A cord enters a belt-worn drive unit, and a tug on it must not reach the wires inside. This part is the upper jaw that holds the cord.

- Datum: the cord's axis, which lies in the parting plane between the jaws.
- The cord's braided sleeve is 8 mm across with a 0.5 mm wall, stiffened inside by a metal eyelet.
- The lower jaw belongs to the case. It is 5.5 mm long and 21 mm wide, and takes 2.2 mm tapping screws with 4.2 mm heads, 7.8 mm to each side of the axis.
- Up to 14 mm is free above the parting plane.
- The sheaths inside the eyelet must stay free to slide.
- Indoor use; 300 a year.

The jaw must grip a soft braid firmly without crushing what runs inside. The eyelet takes the squeeze, so the jaw can bite.

The bore is 8 mm, with two ribs 1.1 mm wide that narrow it to 7.5 mm. They press 0.25 mm into the braid, so a tug meets edges and not friction alone.

An arch 11 mm across leaves 1.5 mm of wall over the cord. It also clears the screw heads, which start 7.8 - 2.1 = 5.7 mm from the axis. The flanges are 2 mm thick with 2.5 mm holes, and match the lower jaw in length and width. At 300 a year a mould doesn't pay, and sintered PA12 gives arch and ribs in one step.

The model, in OpenSCAD:

```openscad
// Cord clamp. X is the cord's axis, counted from the middle of the drive unit's case,
// so the jaw lies at x = 75 to 80.5; the parting plane is z = 0.

$fn = 96;
eps = 0.01;

CORD_D = 8;
CORD_BITE = 0.25;
CLAMP_FROM = 75;
CLAMP_TO = 80.5;
CLAMP_W = 21;
CLAMP_T = 2;
CLAMP_SCREWS = [for (y = [-7.8, 7.8]) [77.75, y]];

// A round boss or hole along X, centred on y = 0, z = 0.
module along_x(d, x0, x1) {
    translate([x0, 0, 0])
        rotate([90, 0, 90])
            cylinder(d = d, h = x1 - x0);
}

// Round bosses or holes along Z at the given x, y.
module along_z(spots, d, z0, z1) {
    for (spot = spots)
        translate([spot[0], spot[1], z0])
            cylinder(d = d, h = z1 - z0);
}

// The bore of a cord clamp, with two ribs that bite into the sleeve's end.
module cord_grip(x0, x1) {
    step = (x1 - x0) / 5;
    along_x(CORD_D - 2 * CORD_BITE, x0 - eps, x1 + eps);
    for (i = [0, 2, 4])
        along_x(CORD_D,
                x0 + i * step - (i == 0 ? eps : 0),
                x0 + (i + 1) * step + (i == 4 ? eps : 0));
}

// The jaw's outline in y and z: a half round over a flat flange.
module clamp_profile() {
    intersection() {
        circle(d = CORD_D + 3);
        translate([-CORD_D, 0])
            square([2 * CORD_D, CORD_D]);
    }
    translate([-CLAMP_W / 2, 0])
        square([CLAMP_W, CLAMP_T]);
}

difference() {
    translate([CLAMP_FROM, 0, 0])
        rotate([90, 0, 90])
            linear_extrude(height = CLAMP_TO - CLAMP_FROM)
                clamp_profile();
    cord_grip(CLAMP_FROM, CLAMP_TO);
    along_z(CLAMP_SCREWS, 2.5, -eps, CLAMP_T + eps);
}
```
